Output shaft of a small gearbox that turns a floor robot's side brush.

- Datum: top of the robot's floor plate, on the spindle's axis, up positive.
- Driven by a 9-tooth pinion, module 0.5, profile shift +0.35, axis 18 mm away, face from 2.3 to 6.0. The ratio is 7:1.
- Lower bearing: plain bore of 7.25 mm from −1.4 to 2.3. Upper bearing: plain bore of 3.25 mm from 5.7 to 11. Their faces at 2.3 and 5.7 limit end play.
- The brush has a square socket, 4.7 mm across with rounded corners, from −2.5 to −8. The owner swaps it with one 2.2 × 6.5 mm tapping screw from below, whose head bears at −9.5.
- 200 rpm, either way; 0.05 N m rated, 0.15 N m peak.
- Hair and damp dust below. A felt ring, 11 mm outside, 7 mm inside and 1 mm thick, lies round the shaft between the lower bearing and the brush.
- Two per robot, so 600,000 a year.

Gear, shaft and brush drive can be one moulding, which saves a press fit and keeps the teeth true to the journals. Acetal suits both the teeth and dry running in plain plastic bores.

The ratio asks for 63 teeth, with a shift of −0.35 to keep the 18 mm centres. The peak tooth load is 0.15 / 0.01575 = 9.5 N, which a 3 mm face carries easily. The gear lies between 2.5 and 5.5, so it has 0.2 mm of end play each way. A recess thins its web to 1.8 mm, against sink marks.

The lower journal is 7 mm because it takes the brush's side load and gives the brush a shoulder to sit against. The upper one takes about half the tooth load, 5 N, and keeps the overhung brush from tilting the shaft. Even 10 N in the middle of its bearing, 2.1 mm above the gear, bends it with only 8 MPa, so 3 mm is enough. Below, a 4.6 mm square with 0.8 mm corners slips into the brush. It also holds the screw, which reaches 5 mm into it and has 1.4 mm of wall at the flats. The screw's pilot hole runs 11.5 mm up, which also cores out the thick middle.

The model, in CadQuery:

```python
"""Brush spindle."""

import math
import cadquery as cq

DRAFT = 0.6
WALL = 2
SMALL = dict(boss=4.8, pilot=1.7, clear=2.5, depth=6)  # tapping screw 2.2
UNDER_Z = 15
FLOOR_Z = UNDER_Z + WALL
SHIFT = 0.35
FINE_MODULE = 0.5
FINE_OUTPUT_Z = 63
BRUSH_HUB_Z = 9


def polar(r, angle):
    return (r * math.cos(math.radians(angle)), r * math.sin(math.radians(angle)))


def spur(module, teeth, z0, z1, shift=0):
    """A 20 degree spur gear with moulding backlash; one tooth points along +x."""
    pitch, angle = module * teeth / 2, math.radians(20)
    base, tip, root = pitch * math.cos(angle), pitch + module * (0.95 + shift), pitch - module * (1.25 - shift)
    involute = lambda a: math.tan(a) - a
    half = lambda r: math.degrees((math.pi / 2 + 2 * shift * math.tan(angle) - 0.08) / teeth + involute(angle) - involute(math.acos(min(base / r, 1))))
    middle, step = (max(base, root) + tip) / 2, 360 / teeth
    outline = cq.Workplane("XY", origin=(0, 0, z0)).moveTo(*polar(root, -half(root)))
    for k in range(teeth):
        rise, fall = ([polar(r, k * step + s * half(r)) for r in (root, middle, tip)] for s in (-1, 1))
        outline = (
            outline.threePointArc(rise[1], rise[2])
            .lineTo(*fall[2])
            .threePointArc(fall[1], fall[0])
        )
        if k < teeth - 1:
            outline = outline.lineTo(*polar(root, (k + 1) * step - half(root)))
    return outline.close().extrude(z1 - z0)


def post(d, z0, z1):
    """A round post drawn from z0 to z1, narrowing on the way."""
    return cq.Workplane("XY", origin=(0, 0, z0)).circle(d / 2).extrude(z1 - z0, taper=DRAFT)


hub_top, end = BRUSH_HUB_Z + 5.5 - FLOOR_Z, BRUSH_HUB_Z - FLOOR_Z

slope = (5.5 - 4.3) * math.tan(math.radians(3))
recess = (
    cq.Workplane("XZ")
    .polyline([(3.2, 5.5), (13, 5.5), (13 - slope, 4.3), (3.2 + slope, 4.3)])
    .close()
    .revolve(360, (0, 0), (0, 1))
)

square = (
    cq.Workplane("XY", origin=(0, 0, hub_top))
    .placeSketch(cq.Sketch().rect(4.6, 4.6).vertices().fillet(0.8))
    .extrude(end - hub_top, taper=DRAFT)
)

result = (
    spur(FINE_MODULE, FINE_OUTPUT_Z, 2.5, 5.5, -SHIFT)
    .cut(recess)
    .union(post(3, 5.5, 9.5))
    .union(post(7, 2.5, hub_top))
    .union(square)
    .cut(post(SMALL["pilot"] + 0.06, end, 3.5))
)
```
